Pressure body for the electronics of a small underwater vehicle: 1.5 MPa outside, sea water, 1,500 a year. x runs forward on its axis, z up.

- x = 114: nose cap, 116 mm seal bore, M115 x 1 thread behind it; a frame on four M3 screws at y ±26, z ±60.5.
- x = -62: battery, 21 mm deep. Mouth 116.2 mm for 9 mm, then a 114.4 mm seal bore; one M4 screw each side at x = -57.2.
- x = -33: bulkhead, four M3 at y ±6, z ±52.7.
- M10 x 1 sockets 20 degrees above and below each side at x = -21 and 9, below only at 33; one underneath at 27.
- M14 x 1 top and bottom at x = -8; M20 x 1 on top at 27.
- Ballast underneath: M3 at x = -27 and 10; M2.5 at 20 and 32, 15 degrees either side.
- Mounts on the upper starboard side: M2.5 at x = -7 and 28, 18 degrees from the top, and at -14 and 14, 40 degrees from it.

Electronics slide in from the rear on skids, along a flat at z = -50.

The frame's lugs, the flat for the skids and the extra wall under the sockets all run lengthwise, so one extrusion in 6061 gives them together. Boring the hull from a 140 mm bar would start with 7.3 kg of metal, and 1,500 a year pay for a die.

The outside is then turned to 120 mm. The lugs stay only at the front and run out in a taper.

Ahead of the sockets the bore opens to 116.8 mm, which leaves a 1.6 mm wall: 1.5 x 60 / 1.6 = 56 MPa, against a yield of about 240. Under the M10 sockets on the sides the wall is 4.8 mm, and under the M14 and M20 seats 8 mm or more. The recess for the M20 cap's O-ring takes 1.2 mm of that and leaves 6.8 mm of thread, so the threads have length to hold.

Each port gets a milled seat for its O-ring. The ballast's screw holes are blind, with about 2 mm of metal or more behind them, so none is a leak path. The seal bores have lead-ins, which spare the rings.

The part in build123d (millimetres):

```python
"""Main hull."""

import math
from build123d import *

LUG_Y = 26
LUG_Z = 60.5
HULL_R, HULL_BORE, HULL_SKIN, HULL_REAR, HULL_FRONT = 60, 56.7, 0.5, -62, 114
LUG_R, LUG_LENGTH, LUG_TAPER, LUG_TAP = 4, 10, 36, 8.5
PAD_REAR, PAD_FRONT, PAD_FLAT, PAD_R, PAD_WIDTH = -33, 44, 50, 54.5, 16  # thick wall under the ports
THIN_BORE = 58.4  # between joints and ports; it buckles at over 4.5 MPa
SEAL_R = 58
JOINT_R = 57.5
JOINT_LAND = 10.2
JOINT_LENGTH = 18
PLUG_IN_R = 57.2
SKIRT_BORE, SKIRT_LENGTH = 58.1, 9  # the hull's mouth, through which the battery's O-rings pass clear of the screw holes
BATTERY_SCREWS, BATTERY_SCREW_X, BATTERY_SCREW_SEAT, BATTERY_SCREW_HOLE, BATTERY_SCREW_SPOT = (0, 180), -57.2, 59.85, 4.2, 8
PORT_ANGLE, PORT_REAR, PORT_FRONT, PORT_LAMP = 20, -21, 9, 33
TETHER_X, CARD_X, SENSOR_X = -8, 27, 27
PORT_SEATS = {10: (59.3, 18), 14: (58.8, 23), 20: (58, 29)}  # fine thread: height and diameter of its spot face
CARD_SEAL = (23.8, 1.2)
MOUNT_SCREWS = [(-7, 108), (28, 108), (-14, 130), (14, 130)]  # x and degrees from port
MOUNT_SEAT, MOUNT_SPOT, MOUNT_TAP, MOUNT_BEAD = 59.7, 6, 5.8, 5.8
KEEL_ANGLES = (255, 285)
KEEL_X = 26
KEEL_PITCH = 12
SEA_SCREWS_X = (-27, 10)
SEA_SPOT = 11
SEA_TAP = 6.2
BULKHEAD_SCREW = (6, 52.7)
ON_FLOOR = (Align.CENTER, Align.CENTER, Align.MIN)


def section(points, plane=Plane.XZ):
    """A closed outline through points (u, v); a third number is the radius of the arc that ends there, positive if clockwise."""
    with BuildSketch(plane) as outline:
        with BuildLine():
            for start, end in zip(points, points[1:] + points[:1]):
                if len(end) == 3:
                    RadiusArc(start[:2], end[:2], end[2])
                else:
                    Line(start[:2], end)
        make_face()
    return outline.sketch


def bore(diameter, start, way, length):
    return Solid.make_cylinder(diameter / 2, length, Plane(start, z_dir=way))


def polar(radius, degrees, z=0):
    return Vector(radius * math.cos(math.radians(degrees)), radius * math.sin(math.radians(degrees)), z)


def port_plane(x, degrees, height):
    """A seat on the hull, z outward; degrees count from port over the top."""
    way = polar(1, degrees)
    return Plane((x, way.X * height, way.Y * height), x_dir=(1, 0, 0), z_dir=(0, way.X, way.Y))


def port_angle(side, level):
    return level * PORT_ANGLE if side > 0 else 180 - level * PORT_ANGLE


QUARTERS = [(side, level) for level in (1, -1) for side in (1, -1)]
CORNERS = [(end, side, level) for end in (1, -1) for side, level in QUARTERS]
MOTOR_PORTS = [(PORT_FRONT if end > 0 else PORT_REAR, port_angle(side, level)) for end, side, level in CORNERS]
LAMP_PORTS = [(PORT_LAMP, port_angle(side, -1)) for side in (1, -1)]
PORTS = [*((x, angle, 10) for x, angle in MOTOR_PORTS + LAMP_PORTS), (SENSOR_X, 270, 10),
         (TETHER_X, 90, 14), (TETHER_X, 270, 14), (CARD_X, 90, 20)]
KEEL_SCREWS = [(KEEL_X + end * KEEL_PITCH / 2, angle) for angle in KEEL_ANGLES for end in (1, -1)]
JOINT_MOUTH = [(SEAL_R + 0.6, 0), (SEAL_R, -1.7), (SEAL_R, -JOINT_LAND - 0.8), (JOINT_R, -JOINT_LAND - 1.3)]
JOINT_RUN_OUT = [(JOINT_R, -JOINT_LENGTH - 1), (THIN_BORE, -JOINT_LENGTH - 3.5)]
PLUG_IN_MOUTH = [(SKIRT_BORE + 0.3, 0), (SKIRT_BORE, -0.8), (SKIRT_BORE, -SKIRT_LENGTH), (PLUG_IN_R, -2.5 - SKIRT_LENGTH)]


def hull_section():
    """The extruded tube: four lugs outside, flats and thickenings for the ports inside."""
    with BuildSketch() as room:
        Circle(HULL_BORE)
        with BuildSketch(mode=Mode.SUBTRACT):
            for level in (1, -1):
                Rectangle(3 * HULL_R, PAD_WIDTH, rotation=level * PORT_ANGLE)
            Circle(PAD_R, mode=Mode.SUBTRACT)
        Rectangle(3 * HULL_R, 2 * PAD_FLAT, mode=Mode.INTERSECT)
        with Locations(*(polar(HULL_BORE, angle) for _, angle in MOUNT_SCREWS[::2])):
            Circle(MOUNT_BEAD, mode=Mode.SUBTRACT)
        fillet(room.vertices().filter_by(lambda corner: abs(corner.Y) > 1), 0.8)
    with BuildSketch() as tube:
        Circle(HULL_R + HULL_SKIN)
        for side, level in QUARTERS:
            lug = Vector(side * LUG_Y, level * LUG_Z)
            SlotCenterPoint(lug * 0.9, lug, 2 * LUG_R)
        add(room.sketch, mode=Mode.SUBTRACT)
    return tube.sketch


def hull_outside():
    """The turned outside (r, x): the lugs are left at the front only, and run out in a taper."""
    lug = HULL_FRONT - LUG_LENGTH
    return [(HULL_R - 0.4, HULL_REAR), (HULL_R, HULL_REAR + 0.4), (HULL_R, lug - LUG_TAPER), (HULL_R + 10.5, lug)]


front = [*((r, HULL_FRONT + z) for r, z in JOINT_MOUTH + JOINT_RUN_OUT), (THIN_BORE, PAD_FRONT)]
rear = [*((r, HULL_REAR - z) for r, z in PLUG_IN_MOUTH), (PLUG_IN_R, PAD_REAR)]
outline = [*hull_outside(), (HULL_R + 10.5, HULL_FRONT), *front, (0, PAD_FRONT), (0, PAD_REAR), *reversed(rear)]
with BuildPart() as hull:
    extrude(Plane.YZ.offset(HULL_REAR) * hull_section(), HULL_FRONT - HULL_REAR)
    revolve(section(outline, Plane.YX), Axis.X, mode=Mode.INTERSECT)
    for x, angle, thread in PORTS:
        height, spot = PORT_SEATS[thread]
        with Locations(port_plane(x, angle, height)):
            Cylinder(spot / 2, 5, align=ON_FLOOR, mode=Mode.SUBTRACT)
            Hole(thread / 2, 14)
    with Locations(port_plane(CARD_X, 90, PORT_SEATS[20][0])):
        Hole(CARD_SEAL[0] / 2, CARD_SEAL[1])
    with Locations(*(port_plane(x, angle, MOUNT_SEAT) for x, angle in MOUNT_SCREWS + KEEL_SCREWS)):
        Cylinder(MOUNT_SPOT / 2, 2, align=ON_FLOOR, mode=Mode.SUBTRACT)
        Hole(1.25, MOUNT_TAP)  # M2.5
    with Locations(*(port_plane(x, 270, MOUNT_SEAT) for x in SEA_SCREWS_X)):
        Cylinder(SEA_SPOT / 2, 2, align=ON_FLOOR, mode=Mode.SUBTRACT)
        Hole(1.5, SEA_TAP)  # M3
    with Locations(*(port_plane(BATTERY_SCREW_X, angle, BATTERY_SCREW_SEAT) for angle in BATTERY_SCREWS)):
        Cylinder(BATTERY_SCREW_SPOT / 2, 2, align=ON_FLOOR, mode=Mode.SUBTRACT)
        Hole(BATTERY_SCREW_HOLE / 2, 4)
    with Locations(Plane.YZ.offset(HULL_FRONT)), GridLocations(2 * LUG_Y, 2 * LUG_Z, 2, 2):
        Hole(1.5, LUG_TAP)  # M3
    add([bore(3, (PAD_REAR, side * BULKHEAD_SCREW[0], level * BULKHEAD_SCREW[1]), (1, 0, 0), LUG_TAP) for side, level in QUARTERS],
        mode=Mode.SUBTRACT)

result = hull.part
```
